- The moving plate of a spring-applied brake: springs press it on a friction disc, and an electromagnet draws it back.
- Datum: the shaft axis.
- Three fixed spacers, 5 mm across, stand on a 41.5 mm circle, 120 degrees apart. They guide the plate and stop it turning.
- Three 4 mm springs push on the same circle, midway between the spacers: 55 N in all.
- Magnet poles: rings from 9.5 to 23 mm and from 35 to 47.5 mm diameter.
- Friction disc: rubs from 24 to 35 mm diameter on the other side.
- Pole face to disc: 2.95 mm, of which 0.15 mm must remain as travel.
- Shaft: 8.5 mm, turning. Case bore: 48 mm.
- Torque on the plate: 0.29 N m.
- No adjustment in service.
- 5,000 a year.

A flat plate that must carry magnetic flux is best stamped from low-carbon steel, here DC01. The travel is what remains of 2.95 mm, so the thickness matters most: both faces are ground to 2.8 mm.

The plate is 47 mm across, which covers the inner pole and, outside its notches, all but the outermost 0.25 mm of the outer one, and clears the case by 0.5 mm. The 9.5 mm bore matches the inner pole and clears the shaft by the same amount.

The spacers pass through three notches 5.2 mm wide, with 0.1 mm of play a side. Closed holes of that size would leave a rim of 23.5 - 20.75 - 2.6 = 0.15 mm, which can't be stamped, so the notches run out through the edge. Their outer corners are rounded to 1 mm. The 0.29 N m puts 0.29 / 0.02075 = 14 N on the three spacers together. Between the notches the plate stays whole, and the springs push there.

CAD program (build123d, mm):

```python
"""Armature."""

from build123d import *

MAGNET_BORE = 9.5
BRAKE_PCD = 41.5
POST_ANGLE = 90
PLATE_D = 47
PLATE_T = 2.8
ARMATURE_BORE = MAGNET_BORE
POST_D = 5
POST_PLAY = 0.2


def brake_plate_outline(notch, bore):
    with BuildSketch() as outline:
        Circle(PLATE_D / 2)
        with PolarLocations(BRAKE_PCD / 2 + notch, 3, POST_ANGLE):
            SlotCenterToCenter(2 * notch, notch, mode=Mode.SUBTRACT)
        fillet(outline.vertices().filter_by(lambda v: abs(Vector(v).length - PLATE_D / 2) < 0.01), 1)
        Circle(bore / 2, mode=Mode.SUBTRACT)
    return outline.sketch


with BuildPart() as armature:
    extrude(brake_plate_outline(POST_D + POST_PLAY, ARMATURE_BORE), PLATE_T)

result = armature.part
```
